Design the rear cheek of a small roller frame that pulls foil through a machine. The rollers run between this cheek and a front one, 66 mm away.

Datum: the feed roller's axis, x to the right, y up.

- The feed shaft is 10 mm and runs in a 10 x 22 x 6 mm ball bearing, flush with the cheek's front face. The shaft goes on through the cheek to a belt pulley behind, which pulls with up to 190 N.
- The pinch roller's axle turns by hand on a 4.94 mm journal at x = -41, y = 0.
- A spacer block, 15 mm wide and 58 mm high, stands between the cheeks at x = -85.5. It has 5.5 mm holes through it at y = -21 and 21, and the front cheek is fixed through these.
- Behind lies a 10 mm mounting plate with 6.6 mm holes at (-67, -13) and (-67, 17).
- 12 are needed each year.

The distance between the two roller axes sets the grip on the foil, so both bores belong in one piece and one set-up. I mill the cheek from 6061, 116 x 58 x 10 mm, as high as the spacer block.

The bearing's seat is 21.99 mm, a light press fit, and 6 mm deep from the front. Behind it an 18 mm hole goes through. That leaves a 2 mm shoulder for the outer ring and plenty of room round the 10 mm shaft.

The pinch axle turns only when the foil is changed, so a plain 5 mm hole carries its journal, with 0.06 mm of play.

The other holes are threads, so there are no nuts to hold. Two M5 at x = -85.5 take long screws that come through the front cheek and the block and clamp the frame together. Two M6 take screws from behind the mounting plate. Once the belt pulley is off its shaft, the frame can thus be taken off whole.

The model, in build123d:

```python
"""Feed back plate, the rear cheek. The feed roller's axis is at FEED_AT, not at the origin; z runs from the back face to the front."""

from build123d import *

Z = Vector(0, 0, 1)
CUT = Mode.SUBTRACT
LEAD_IN = 0.5
RING_TIGHT = 0.01
PLATE_T = 10
FEED_AT = (265, 25)
FEED_D, PINCH_D, NIP = 44, 36, 0.4
THROW = 1.4
JOURNAL_D = 5
PIVOT_AT = (FEED_AT[0] - (FEED_D + PINCH_D) / 2 + NIP - THROW, FEED_AT[1])
FEED_X = 172
FEED_L = 116
FEED_H = 58
FEED_BLOCK_T = 15
FEED_SCREW_DY = 21
FEED_FIXINGS = [(198, 12), (198, 42)]


def seat(point, out=Z, along=None):
    """A place at point whose z points out and whose x lies along."""
    return Plane(origin=Vector(point), x_dir=along, z_dir=out).location


def boss(d, length, out, *points, mode=Mode.ADD):
    with Locations(*[seat(p, out) for p in points]):
        Cylinder(d / 2, length, align=(Align.CENTER, Align.CENTER, Align.MIN), mode=mode)


def slab(length, width, radius, zs, at=(0, 0), mode=Mode.ADD):
    """A rectangle with round corners, from one height to another."""
    with BuildSketch(Plane.XY.offset(zs[0])) as sketch:
        with Locations(at):
            RectangleRounded(length, width, radius)
    extrude(sketch.sketch, zs[1] - zs[0], mode=mode)


def holes(d, depth, out, *points):
    """Holes that enter at points, on a face that looks along out."""
    boss(d, depth, -out, *points, mode=CUT)


def seats(d, depth, out, *points):
    """Fitting bores, with a lead-in."""
    holes(d, depth, out, *points)
    with Locations(*[seat(p, -out) for p in points]):
        Cone(d / 2 + LEAD_IN, d / 2 - LEAD_IN, 2 * LEAD_IN, align=(Align.CENTER, Align.CENTER, Align.MIN), mode=CUT)


B6900 = (10, 22, 6)
SEAT_6900 = B6900[1] - RING_TIGHT
SHOULDER_6900 = 18
FEED_SCREWS = [(FEED_X + FEED_BLOCK_T / 2, FEED_AT[1] + s * FEED_SCREW_DY) for s in (-1, 1)]


def feed_plate():
    slab(FEED_L, FEED_H, 2, (0, PLATE_T), (FEED_X + FEED_L / 2, FEED_AT[1]))
    holes(JOURNAL_D, PLATE_T, -Z, PIVOT_AT)


with BuildPart() as part:
    feed_plate()
    holes(SHOULDER_6900, PLATE_T, -Z, FEED_AT)
    seats(SEAT_6900, B6900[2], Z, (*FEED_AT, PLATE_T))
    holes(5, PLATE_T, -Z, *FEED_SCREWS)
    holes(6, PLATE_T, -Z, *FEED_FIXINGS)

result = part.part
```
